- Holds the fixed end of a coil-over damper above a rover's drive wheel.
- Datum: the side wall's outer face. Wall and backing plate are 8 mm thick together, with a 6.6 mm hole on the axis.
- A 2 mm arch plate stands parallel to the wall, its inner face 82 mm out, with a 5.5 mm hole.
- Damper eye: bore 8 mm, 10 mm wide, centred 57 mm out; it rocks a few degrees. A loose 19.8 mm sleeve, bored 8.1 mm, fills the space from the eye to the arch plate.
- Load: 420 N across the post at the eye, in a jolt.
- The tyre's tread turns 26 mm from the axis.
- Eight a year, for dry indoor use.

Wall and arch plate are both there to be used, so the post spans them and is held at each end. Standing from the wall alone, it would put 24 N m into one screwed joint.

As a beam on 82 mm, the wall end takes 420 × 25 / 82 = 128 N. The moment at the eye is 128 × 57 = 7.3 N m. On the 7.94 mm journal, 49 mm³, that is about 150 MPa. 303 stainless, with a proof stress of roughly 200 MPa, carries it.

From the wall to 51.8 mm the post is 14 mm thick, well inside the tyre's 26 mm. That step is the eye's inner stop and leaves 0.2 mm on that side. The journal ends at 82 mm, level with the sleeve.

Both ends are tapped: M6, 15 mm deep, at the wall, and M5, 12 mm deep, at the arch. The M5 hole stops short of the eye, where the bending peaks. It is turned in two set-ups.

CAD program (CadQuery, mm):

```python
"""Damper post."""

import math
import cadquery as cq

PITCH = {2.5: 0.45, 3: 0.5, 4: 0.7, 5: 0.8, 6: 1.0, 8: 1.25}
TUB_HALF = 182
POST_D = 14
EYE_BORE = 8
EYE_W = 10
ARCH_Y = 264
DAMPER_Y = 239


def pilot_depth(d, depth):
    return depth + 3 * PITCH[d]


def tapped_hole(d, depth):
    """The cutter of a blind thread, with the tap drill's run-on and point; z points out of the metal."""
    core, floor = d - PITCH[d], -pilot_depth(d, depth)
    point = core / 2 / math.tan(math.radians(70))
    return (
        cq.Workplane("XZ")
        .polyline([(0, 0), (d / 2, 0), (d / 2, -depth), (core / 2, -depth), (core / 2, floor), (0, floor - point)])
        .close()
        .revolve(360, (0, 0), (0, 1))
    )


EYE_IN = DAMPER_Y - EYE_W / 2 - 0.2
POST_THREADS = ((6, 15), (5, 12))  # at the wall, at the arch

shoulder, end, journal = EYE_IN - TUB_HALF, ARCH_Y - TUB_HALF, EYE_BORE - 0.06
spigot = (
    cq.Workplane("XY", origin=(0, 0, shoulder))
    .circle(journal / 2)
    .extrude(end - shoulder)
    .faces(">Z")
    .edges()
    .chamfer(0.4)
)
post = (
    cq.Workplane("XY")
    .circle(POST_D / 2)
    .extrude(shoulder)
    .edges("%CIRCLE")
    .chamfer(0.5)
    .union(spigot)
    .cut(tapped_hole(*POST_THREADS[0]).rotate((0, 0, 0), (1, 0, 0), 180))
    .cut(tapped_hole(*POST_THREADS[1]).translate((0, 0, end)))
)

result = post
```
